Design the short shaft that carries one end of a conveyor roller, turning at 713 rpm in cardboard dust with 750 N at the bearing's centre. From the roller's end face it is pressed 40 mm inward into a hub bored 24 H7, and outward it passes a fixed housing bore of 29 mm between 3 and 13 mm, then carries a 2203 bearing (17 mm bore, 16 mm wide, inner ring 22 mm across at its side) from 15 to 31 mm, held by a DIN 471 circlip 17 x 1 on its outer side. It may reach 42 mm out, both seats must run true to each other, and a fitter must be able to draw a new bearing on from the outer end; the yearly need is 400.

Two seats on one axis decide the process: the shaft is turned from stainless bar, then both seats are ground between 60-degree centres. Reliefs 2 mm wide at the shoulders let the wheel run out.

The hub seat is 24.05 mm, 0.020 to 0.054 tight in its bore. A 28 mm collar stops the pressing and leaves 0.5 mm all round in the housing's 29 mm bore, a gap seal against dust. The weakest section beside it is the 23.4 mm relief: 750 N × 25 mm / 1,258 mm³ = 15 MPa.

The journal is 17.005 mm, a light press in the bearing. It ends at a 21 mm abutment, which touches only the 22 mm inner ring. Outside the 16.2 mm circlip groove the tip drops to 16.95 mm, so the bearing starts square. An M6 thread in the outer centre takes the screw that draws the bearing on.

The model, in CadQuery:

```python
"""Stub shaft, its outer end on z = 0 and the roller's end face at z = 41."""

from math import radians, tan
import cadquery as cq

LENGTH = 997
EDGE = 0.5  # chamfer on edges that a hand meets
LEAD_IN, LEAD_ANGLE = 2, 15  # on the press fits
DRILL_POINT = 140  # at the bottom of blind holes
FACE = 912
FLOAT = 1  # of the bearing at the roller's other end, each way, for the frame's tolerance and the roller's growth
TUBE_AT = (LENGTH - FACE + FLOAT) / 2  # each _AT is a depth from the housing's outer face, 43 mm out from the roller's end face
HUB_L = 40
BLOCK_W = 40
BEARING_BORE = 17
BEARING_W = 16
SHAFT_GROOVE_D = 16.2
SHAFT_GROOVE_W = 1.1
BEARING_AT = (BLOCK_W - BEARING_W) / 2
SEAT_DEPTH = BEARING_AT + BEARING_W
STUB_AT = 2
SHAFT_D, SHAFT_TIGHT = 24, 0.05  # pressed into the hub
JOURNAL_D = BEARING_BORE + 0.005  # shaft seat 2203, k5
TIP_D = BEARING_BORE - 0.05  # starts the bearing square
ABUTMENT_D, ABUTMENT_W = 21, 2  # bears on the inner ring, clear of the seal
COLLAR_D, COLLAR_W = 28, 8
RELIEF_W, RELIEF_DEPTH = 2, 0.3  # run-outs for the grinding wheel
CENTRE_D, CENTRE_ANGLE = 9.6, 60  # centre hole DIN 332-D M6
CENTRE_THREAD, CENTRE_BORE, CENTRE_BORE_L = (6, 16, 5, 21), 6.4, 5  # a screw in it draws the bearing on
CENTRE_PILOT_L = 9  # the centre at the inner end has no thread
JOURNAL_L = SEAT_DEPTH - STUB_AT
SHAFT_GROOVE_Z = BEARING_AT - SHAFT_GROOVE_W - STUB_AT
COLLAR_Z = TUBE_AT - COLLAR_W - STUB_AT
STUB_L = TUBE_AT + HUB_L - STUB_AT
LEAD_DROP = LEAD_IN * tan(radians(LEAD_ANGLE))


def point_length(d, angle=DRILL_POINT):
    """Length of a drill's cone."""
    return d / 2 / tan(radians(angle / 2))


def blind_hole(d, depth, core, drilled):
    """What a drill and then a tap take away, from z = 0 down."""
    return (
        cq.Workplane("XZ")
        .polyline([(0, 0), (0, -drilled - point_length(core)), (core / 2, -drilled), (core / 2, -depth),
                   (d / 2, -depth), (d / 2, 0)])
        .close()
        .revolve(360, (0, 0), (0, 1))
    )


def groove(radius, z, width):
    """What a grooving tool takes away, down to the radius, from z up."""
    return cq.Workplane("XY", origin=(0, 0, z)).circle(COLLAR_D).circle(radius).extrude(width)


tip, journal, abutment, shaft, collar = TIP_D / 2, JOURNAL_D / 2, ABUTMENT_D / 2, SHAFT_D / 2, COLLAR_D / 2
seat, centre = (SHAFT_D + SHAFT_TIGHT) / 2, point_length(CENTRE_D, CENTRE_ANGLE)
shaft_z, seat_z = JOURNAL_L + ABUTMENT_W, COLLAR_Z + COLLAR_W
stub = (
    cq.Workplane("XZ")
    .polyline([(0, centre), (CENTRE_D / 2, 0), (tip - EDGE, 0), (tip, EDGE), (tip, SHAFT_GROOVE_Z),
               (journal, SHAFT_GROOVE_Z), (journal, JOURNAL_L), (abutment, JOURNAL_L), (abutment, shaft_z),
               (shaft, shaft_z), (shaft, COLLAR_Z), (collar - EDGE, COLLAR_Z), (collar, COLLAR_Z + EDGE),
               (collar, seat_z), (seat, seat_z), (seat, STUB_L - LEAD_IN), (seat - LEAD_DROP, STUB_L),
               (CENTRE_D / 2, STUB_L), (0, STUB_L - centre)])
    .close()
    .revolve(360, (0, 0), (0, 1))
    .cut(groove(SHAFT_GROOVE_D / 2, SHAFT_GROOVE_Z, SHAFT_GROOVE_W))
    .cut(groove(BEARING_BORE / 2 - RELIEF_DEPTH, JOURNAL_L - RELIEF_W, RELIEF_W))
    .cut(groove(shaft - RELIEF_DEPTH, seat_z, RELIEF_W))
)

# Thread and pilots of the centre holes
stub = (
    stub.cut(blind_hole(*CENTRE_THREAD).rotate((0, 0, 0), (1, 0, 0), 180))
    .cut(cq.Workplane("XY").circle(CENTRE_BORE / 2).extrude(CENTRE_BORE_L))
    .cut(cq.Workplane("XY", origin=(0, 0, STUB_L)).circle(CENTRE_THREAD[2] / 2).extrude(-CENTRE_PILOT_L))
)

result = stub
```
